Needed: 4,000 end covers a year for the rear of an engraver's base rail, where a belt turns round an idler pulley. Measure y outward from the seam with the neighbouring collar, x from the rail's centre line, z from the table.

- Collar outline: x −25 to 28, z 6 to 58, top corners R 4 left and R 8 right. It has a seat 1.8 deep, 1.0 under its skin.
- Idler: 18 across, axle at y 3.5 and z 26.7; for tensioning it moves out by up to 4.
- A steel bracket, 2 thick, has its outer face at y −5. Collar, bracket and cover are held by two 2.9 x 13 tapping screws at (x, z) = (−18.7, 17) and (2, 50.5), heads 5.5 across, driven from outside.
- The foot below closes the underside and ends at y 19.5. The cover must not overhang it.
- No load but handling.

With the idler fully out, its rim reaches y 3.5 + 4 + 9 = 16.5. A 2 mm end wall with its inside at y 17 clears that by 0.5 mm and brings the outside to 19, just within the foot. Those two neighbours settle the length.

The cover is ABS, moulded along the rail with 1° of draft and open below between two sills, since the foot is its floor.

The bracket lies 5 mm inside the seam, so two hollow posts, 8.2 mm across, reach in to meet it. The screw heads sink into wells of 6.2 mm and bear on a 2 mm floor close to the steel. Of the 13 mm screw, 2 mm is in that floor and 2 mm in the bracket, which leaves 9 mm to bite in the collar. A lip 1.5 mm long enters the collar's seat with 0.1 mm of play and lines the two skins up.

The part in OpenSCAD (millimetres):

```openscad
// Rear housing.

$fn = 96;
eps = 0.01;

WALL = 2;
DRAFT = 1;
LEAST_DRAFT = 0.5;
SHUT_OFF = 3;
BEVEL = 2.5;  // chamfer round the housings
LIP = 1.5;
LIP_INSET = 1.1;
RIB = 1.2;
WELL_D = 6.2;  // sunk screw seats
WELL_FLOOR = 2;
M3_CLEAR = 3.4;
PAD_H = 2;
FOOT_T = 4;
DECK = PAD_H + FOOT_T;
SET_BACK = 5;  // idler brackets inside their collars
HOUSING = [-25, 28, DECK, 58];  // x and z
HOUSING_R = [0, 0, 8, 4];
REAR_HOUSING_L = 19;
SILL_W = 1;  // inside the foot of each side wall; it widens from the seam by the shut-off angle
SILL_H = 1.2;
REAR_SCREWS = [[[-18.7, 17], [-24, 17]], [[2, 50.5], [2, 57]]];

function inset(box, by) = [box[0] + by, box[1] - by, box[2] + by, box[3] - by];

function about(at, size) =
    [at.x - size.x / 2, at.x + size.x / 2, at.y - size.y / 2, at.y + size.y / 2];

function span(a, b, width) = a == b ? width : abs(a - b);

// The strip from a screw to the wall beside it.
function tie(at, wall, width) =
    about((at + wall) / 2, [span(at.x, wall.x, width), span(at.y, wall.y, width)]);

// The housings' chamfer, that far under the skin.
function bevel_at(depth) = BEVEL - depth * (2 - sqrt(2));

module rect(box) {
    translate([box[0], box[2]]) square([box[1] - box[0], box[3] - box[2]]);
}

// A thin layer of a section, for hulls.
module slice(at) {
    translate([0, 0, at]) linear_extrude(eps) children();
}

// A box that narrows toward the end, or widens if the draft is negative.
module block(box, start, end, draft = 0) {
    hull() {
        slice(start) rect(box);
        slice(end - eps) rect(inset(box, (end - start) * tan(draft)));
    }
}

// A pin that narrows toward the end, or widens if the draft is negative.
module post(at, d, start, end, draft = 0) {
    h = abs(end - start);
    translate([at.x, at.y, start])
        mirror([0, 0, end < start ? 1 : 0])
            cylinder(h = h, d1 = d, d2 = d - 2 * h * tan(draft));
}

// The tube round a sunk screw, from the seam back to the shell; a post carries it on to the bracket.
module well(at, wall, seat, root) {
    post(at, WELL_D + 2 * RIB, seat, root, -LEAST_DRAFT);
    block(tie(at, wall, WELL_D), seat, root, -LEAST_DRAFT);
}

module well_bore(at, seat, mouth, floor = WELL_FLOOR) {
    post(at, WELL_D, seat + floor, mouth + eps, -LEAST_DRAFT);
    post(at, M3_CLEAR, seat - eps, mouth + eps);
}

// Section of the base housings, that far under the skin.
module base_section(depth = 0, bottom = DECK) {
    box = inset(HOUSING, depth);
    hull() {
        translate([box[0], bottom]) square([box[1] - box[0], 1]);
        translate([HOUSING[1] - HOUSING_R[2], HOUSING[3] - HOUSING_R[2]])
            circle(HOUSING_R[2] - depth);
        translate([HOUSING[0] + HOUSING_R[3], HOUSING[3] - HOUSING_R[3]])
            circle(HOUSING_R[3] - depth);
    }
}

// A base housing as one solid, from the seam to the end; the bottom edge has no chamfer.
module base_skin(end, depth = 0, bottom = DECK, start = 0) {
    bevel = bevel_at(depth);
    edge = end - bevel * cos(DRAFT);
    slope = tan(DRAFT);
    hull() {
        slice(start) base_section(depth + start * slope, bottom + start * slope);
        slice(edge - eps) base_section(depth + edge * slope, bottom + edge * slope);
        slice(end - eps) base_section(depth + end * slope + bevel, bottom + end * slope);
    }
}

// The opening between the two sills.
module base_underside(floor) {
    sides = inset(HOUSING, WALL + SILL_W);
    block([sides[0], sides[1], 0, DECK + 10], -eps, floor, SHUT_OFF);
}

module base_hollow(floor) {
    base_skin(floor, WALL, DECK + SILL_H, start = -eps);
    base_underside(floor);
}

module base_lip() {
    translate([0, 0, -LIP])
        linear_extrude(LIP + eps)
            difference() {
                base_section(LIP_INSET, DECK + 0.5);
                base_section(WALL, 0);
            }
}

// Drawn in x and z, with the depth upward; the mirror swaps y and z.
mirror([0, 1, -1])
difference() {
    union() {
        difference() {
            base_skin(REAR_HOUSING_L);
            base_hollow(REAR_HOUSING_L - WALL);
        }
        base_lip();
        for (screw = REAR_SCREWS) {
            intersection() {
                well(screw[0], screw[1], 0, REAR_HOUSING_L - 1);
                base_skin(REAR_HOUSING_L);
            }
            post(screw[0], WELL_D + 2 * RIB - 0.4, eps, -SET_BACK, LEAST_DRAFT);
        }
    }
    for (screw = REAR_SCREWS)
        well_bore(screw[0], -SET_BACK, REAR_HOUSING_L);
}
```
